This is the large gear for the short cut in a chaff cutter's feed drive. It turns the lower roller at a quarter of the knife shaft's speed.

Datum: the roller shaft's axis and the wheel's inner face, outward positive.
- Mate: 24 teeth, module 2.5, 20°, 13 mm face, 150 mm centre distance. It slides in from the outside at standstill, by hand, with no synchronising.
- Shaft: 25 mm with an 8 × 7 mm key.
- Two stud ends reach to 0.5 mm short of the inner face, 45 mm from the axis; the shaft floats 0.4 mm.
- The next wheel's boss starts 65 mm out.

Torque peaks at 30 Nm in a cut. When both rollers choke, it can reach about 200 Nm for an instant, before a shear pin in the upper one's drive breaks at 100 Nm. The rim runs 56 mm below the guard's edge, where fingers or straw could reach. Dry, dusty running. 2,000 a year.

A quarter of the speed from 24 teeth means 96 teeth: 240 mm pitch diameter, 245 mm over the tips. Turning that from a steel blank wastes most of it, so I sand-cast it in ductile iron EN-GJS-500-7, then turn, hob and broach it.

At the choke's 200 Nm the tooth force is 200 / 0.12 = 1,670 N. Both gears' teeth are pointed at their entering ends, so full teeth meet over only 6.2 mm of face. That bends them at about 245 MPa. Common grey iron breaks at 200 to 250 MPa, so a choke could break teeth cast in it. The ductile iron yields at about 320 MPa, 1.3 times the stress, and breaks at 500 MPa. A choke test must still show that the teeth hold.

The outer ends of the teeth are pointed about 3.5 mm deep, so the pinion finds its gap by hand. The web is 7 mm thick and sits 3 mm behind the inner face, which clears the studs. It has no lightening holes, because the rim runs in reach of fingers.

The boss is 46 mm across and 30 mm long. Its 17 mm beyond the teeth make room for an M8 set screw, which keeps the wheel from sliding on its key.

The part in CadQuery (millimetres):

```python
"""Short wheel, cast in ductile iron EN-GJS-500-7."""

from math import acos, cos, degrees, pi, radians, sin, tan
import cadquery as cq


def polar(length, angle):
    return length * cos(radians(angle)), length * sin(radians(angle))


JOURNAL = 25
MODULE, FACE, BACKLASH = 2.5, 13, 0.2
SHORT = (24, 96)


def gear_outline(teeth, phase=0):
    """An involute spur gear, 20 degrees; a tooth stands phase degrees from +x."""
    pitch, tip = MODULE * teeth / 2, tip_r(teeth)
    base, root = pitch * cos(radians(20)), pitch - 1.25 * MODULE
    involute = lambda r: degrees(tan(acos(base / r)) - acos(base / r))
    half = lambda r: 90 / teeth - degrees(BACKLASH / 2 / pitch) + involute(pitch) - involute(r)
    middle, step = (root + tip) / 2, 360 / teeth
    wire = cq.Workplane("XY").moveTo(*polar(root, phase - half(root)))
    for k in range(teeth):
        a = phase + k * step
        wire = (
            wire.threePointArc(polar(middle, a - half(middle)), polar(tip, a - half(tip)))
            .threePointArc(polar(tip, a), polar(tip, a + half(tip)))
            .threePointArc(polar(middle, a + half(middle)), polar(root, a + half(root)))
            .threePointArc(polar(root, a + step / 2), polar(root, a + step - half(root)))
        )
    return wire.close()


def tip_r(teeth):
    return MODULE * (teeth / 2 + 1)


def tooth_point(teeth):
    """The V along each gap that points the teeth's ends: the radius at which it ends, and its depth."""
    r = MODULE * (teeth / 2 - 1)
    return r, round(0.48 * 2 * pi * r / teeth, 1)


def tooth_points(teeth, face, phase=0):
    """What is cut from the face by which a sliding gear enters its mate."""
    r, depth = tooth_point(teeth)
    floor = 0.2 - depth
    groove = (
        cq.Workplane("YZ")
        .polyline([(-depth, 0), (-0.2, floor), (0.2, floor), (depth, 0)])
        .close()
        .extrude(4 * MODULE)
    )
    # the groove's inner end is half a cone
    end = (
        cq.Workplane("YZ")
        .polyline([(0, 0), (depth, 0), (0.2, floor), (0, floor)])
        .close()
        .revolve(180, (0, 0), (0, 1))
    )
    point = groove.union(end).val()
    return (
        cq.Workplane("XY", origin=(0, 0, face))
        .polarArray(r, phase + 180 / teeth, 360, teeth)
        .eachpoint(lambda loc: point.moved(loc), useLocalCoordinates=True)
    )


# DIN 6885: the hub's keyway on +x: width, and its floor from the axis
KEYWAY_WIDTH = 8 + 0.05
KEYWAY_REACH = JOURNAL / 2 - 4 + 7 + 0.3

WEB = 7
WHEEL_BOSS = 23
GEAR_BOSS_L = 30
GEAR_SCREW = 22

teeth = SHORT[1]
inner = tip_r(teeth) - 14
outer = tip_r(teeth) + 1  # trimmed to the teeth below
low, high = (FACE - WEB) / 2, (FACE + WEB) / 2
hub, bore = WHEEL_BOSS, JOURNAL / 2

# rim, web, and a boss on one side
wheel = (
    cq.Workplane("XZ")
    .polyline([
        (bore, 0), (hub, 0), (hub + 0.6, low), (inner - 0.6, low), (inner, 0), (outer, 0),
        (outer, FACE), (inner, FACE), (inner - 0.6, high), (hub + 0.8, high),
        (hub, GEAR_BOSS_L), (bore, GEAR_BOSS_L),
    ])
    .close()
    .revolve(360, (0, 0), (0, 1))
)
# the web's four corners
wheel = (
    wheel.edges("%CIRCLE")
    .filter(lambda e: 1 < e.Center().z < FACE - 1)
    .fillet(2.5)
)

# teeth
wheel = wheel.intersect(gear_outline(teeth, 180 / teeth).extrude(GEAR_BOSS_L))

# keyway, and an M8 set screw's hole on +y
wheel = wheel.cut(
    cq.Workplane("XY").box(KEYWAY_REACH, KEYWAY_WIDTH, GEAR_BOSS_L, centered=(False, True, False))
)
wheel = wheel.cut(
    cq.Workplane("XZ", origin=(0, 0, GEAR_SCREW)).circle(4).extrude(-28)
)

result = wheel.cut(tooth_points(teeth, FACE, 180 / teeth))
```
